This pin hinges a swinging arm that keeps a measuring platform level. Play here shows up as measuring error.

Positions from the arm's middle plane:
- The arm's two walls lie from 27 to 30 mm on each side. The far wall is reamed 4.97 mm; the near wall may be reamed to suit the pin, up to 8 mm.
- Two ball bearings of 5 mm bore lie between the walls, from 21.5 to 26.5 mm on each side.
- The pin goes in from the near side, through both bearings, which must not be forced.
- It must turn with the arm and not work loose.
- Nothing may stand out beyond the walls.
- Worst load: 215 N across one bearing, from a hand pushing on the arm.
- Swing: about 120°. Yearly need: 600.

A plain pin tight in both walls would have to be forced through the near wall and on through the bearings. I therefore step it. The journal is 4.99 mm, which slides through the near wall and both bearings. The last 2.7 mm at the near end is 5.5 mm in diameter.

With the near wall reamed 5.47 mm, both ends tighten only in the last 3 mm of travel: by 0.03 mm at the head and 0.02 mm at the tip. The step ends at the wall's inner face, clear of the bearing's side.

The pin is 60 mm long, flush with both walls. The bearing's centre is 4.5 mm from the wall's middle, so 215 N gives 968 N mm, or about 79 MPa in a 5 mm section. Stainless 303 carries that unhardened.

Both ends are faced and chamfered. Head and journal are ground together, which keeps them concentric.

The model, in FreeCAD:

```python
"""Hinge pin. It slides through the near wall and both bearings; only its last 3 mm of travel press its head and its tip into the arm's two walls."""

import FreeCAD as App
import Part
from FreeCAD import Vector

LEAD_IN = 0.3
BRG_D = 5
ARM_HALF = 30
ARM_T = 3
HINGE_HEAD = 5.5

PIVOT_R = BRG_D / 2 - 0.005
ARM_INSIDE = ARM_HALF - ARM_T
HINGE_PIN = [(0, -ARM_HALF), (HINGE_HEAD / 2 - LEAD_IN, -ARM_HALF), (HINGE_HEAD / 2, LEAD_IN - ARM_HALF), (HINGE_HEAD / 2, -ARM_INSIDE - LEAD_IN), (PIVOT_R, -ARM_INSIDE),
             (PIVOT_R, ARM_HALF - LEAD_IN), (PIVOT_R - LEAD_IN, ARM_HALF), (0, ARM_HALF)]


def section(profile):
    """A half section through (r, z)."""
    points = [Vector(r, 0, z) for r, z in profile]
    return Part.Face(Part.makePolygon(points + points[:1]))


def turned(profile):
    return section(profile).revolve(Vector(0, 0, 0), Vector(0, 0, 1), 360)


result = turned(HINGE_PIN)
Part.show(result)
```
